The last gear of a toy's walking train turns the shaft that moves the legs, and also carries that shaft's left end in the gearbox. Depths are measured inward from the face of the left bearing.
- Shaft: a zinc hexagon 3.3 mm across flats, with one corner cut off 0.95 mm from the axis. A shoulder stands at 7.7 mm.
- Bearing: a 6.2 mm bore in a boss 8.4 mm across. The gearbox wall lies 0.5 mm behind the boss's face. A crank's hub fills the bore from 0.8 mm outward.
- Pinion: 10 teeth, module 0.5, profile shift +0.25, 12.5 mm away; its teeth reach from 7.3 mm to past the bearing's face. The wheel turns at a quarter of its speed.
- Motor: it reaches under the wheel, to 4.5 mm from the shaft's axis. Its flat side lies at 4 mm.
- 80 rpm; 0.04 N m running, 0.16 stalled.
- No play on the shaft.
- 100,000 a year.

Four times slower than 10 teeth means 40 teeth, shifted inward by 0.25 to match the pinion. Stalled, the teeth carry 0.16/0.010 = 16 N, and the rim is 3.6 mm wide.

The torque goes into the shaft through a long 6 mm hub. It runs from the shoulder to 0.8 mm into the bearing, which gives over 8 mm of grip. The hole copies the clipped hexagon 0.08 mm tight, so the wheel presses on without play and in one position only. The hub's end is also the journal.

The bearing's boss stands out from the wall, so the wheel is recessed to 15.6 mm across on that side, down to a web of 1.5 mm, and the rim can pass round the boss. The wheel's inner face, at 3.5 mm, then clears the motor by 0.5 mm; a full disc of the same width would have to lie 0.2 mm deeper, and clear it by only 0.3 mm. A 7.6 mm collar in the recess runs 0.1 mm from the boss and takes the side thrust.

Acetal suits both jobs, as a gear and as a greased journal, and it is moulded in one shot.

The model, in CadQuery:

```python
"""Walking wheel, about its shaft's axis. Z runs outward, and the bearing's face is at Z = 13.8."""

from math import acos, cos, degrees, pi, radians, sin, sqrt, tan
import cadquery as cq

DRAFT = 0.6  # degrees, on bosses, ribs and wells
MODULE = 0.5
BACKLASH = 0.06
SHIFT = 0.25  # of the profile: outward on pinions, inward on their wheels
WHEEL_TEETH = 40
WALKING_WHEEL = (10.3, 13.9)
SHAFT_SHOULDERS = (-11.3, 6.1)
SHAFT_FLATS = 3.3
SHAFT_GRIP = 0.08
WHEEL_RIM, WHEEL_COLLAR, WHEEL_WEB = 15.6, 7.6, 1.5
CRANK_JOURNAL = 6
BEARING_Z, JOURNAL_Z = 13.8, 14.6  # the bearing's face, and where the crank's hub follows the wheel's


def polar(radius, angle):
    return (radius * cos(radians(angle)), radius * sin(radians(angle)))


def level(z):
    return cq.Workplane("XY", origin=(0, 0, z))


def post(d, z0, z1, draft=DRAFT):
    """A round post along Z that is d across at z0 and widens toward z1."""
    return level(z0).circle(d / 2).extrude(z1 - z0, taper=-draft)


def hexagon(flats, angle=0):
    return [polar(flats / sqrt(3), angle + 60 * k) for k in range(6)]


def gear(teeth, z0, z1, shift, module=MODULE):
    """Involute teeth of 20 degrees, with parallel flanks under the base circle; the first points along X."""
    pitch = module * teeth / 2
    base, root, tip = pitch * cos(radians(20)), pitch + (shift - 1.2) * module, pitch + (shift + 0.9) * module
    thick = (pi / 2 + 2 * shift * tan(radians(20))) * module - BACKLASH

    def half_angle(radius):
        pressure = acos(min(base / radius, 1))
        return degrees(thick / (2 * pitch) + tan(radians(20)) - radians(20) - tan(pressure) + pressure)

    start = max(base, root + 0.15)
    radii = (start, (start + tip) / 2, tip)
    foot = half_angle(start) * start / root
    outline = level(z0).moveTo(*polar(root, -foot))
    for k in range(teeth):
        middle = 360 * k / teeth
        rising, falling = ([polar(r, middle + way * half_angle(r)) for r in radii] for way in (-1, 1))
        if k:
            outline = outline.lineTo(*polar(root, middle - foot))
        outline = (
            outline.lineTo(*rising[0])
            .threePointArc(rising[1], rising[2])
            .lineTo(*falling[2])
            .threePointArc(falling[1], falling[0])
            .lineTo(*polar(root, middle + foot))
        )
    return outline.close().extrude(z1 - z0)


def shaft_section(grow=0):
    """A hexagon without its corner at -X: whatever is pressed on goes on in one position only."""
    corners = hexagon(SHAFT_FLATS + grow)
    return [*corners[4:], *corners[:3]]


def shaft_hole(z0, z1):
    """Pressed onto the end of a crankshaft, from z0."""
    section = level(z0).polyline(shaft_section(-SHAFT_GRIP)).close()
    hole = section.extrude(z1 - z0)
    lead_in = (
        level(z0)
        .polyline(shaft_section(-SHAFT_GRIP))
        .close()
        .offset2D(0.3 * tan(radians(40)), "intersection")
        .extrude(0.3, taper=40)
    )
    return hole.union(lead_in)


def journal(z0, z1):
    """Its end at z1 has a lead-in."""
    return level(z0).circle(CRANK_JOURNAL / 2).extrude(z1 - z0).faces(">Z").edges().chamfer(0.3)


def last_wheel(teeth, layer, module):
    """The last wheel of a train; its hub is its shaft's left journal, and its collar runs against the bearing."""
    start, top = layer
    return (
        gear(teeth, start, top, -SHIFT, module)
        .cut(post(WHEEL_RIM, start + WHEEL_WEB, top))
        .union(post(WHEEL_COLLAR, start + WHEEL_WEB, BEARING_Z - 0.1, 0))
        .union(journal(start, JOURNAL_Z))
    )


def make_walking_wheel():
    return (
        last_wheel(WHEEL_TEETH, WALKING_WHEEL, MODULE)
        .union(post(CRANK_JOURNAL, SHAFT_SHOULDERS[1], WALKING_WHEEL[0]))
        .cut(shaft_hole(SHAFT_SHOULDERS[1], JOURNAL_Z))
    )


result = make_walking_wheel()
```
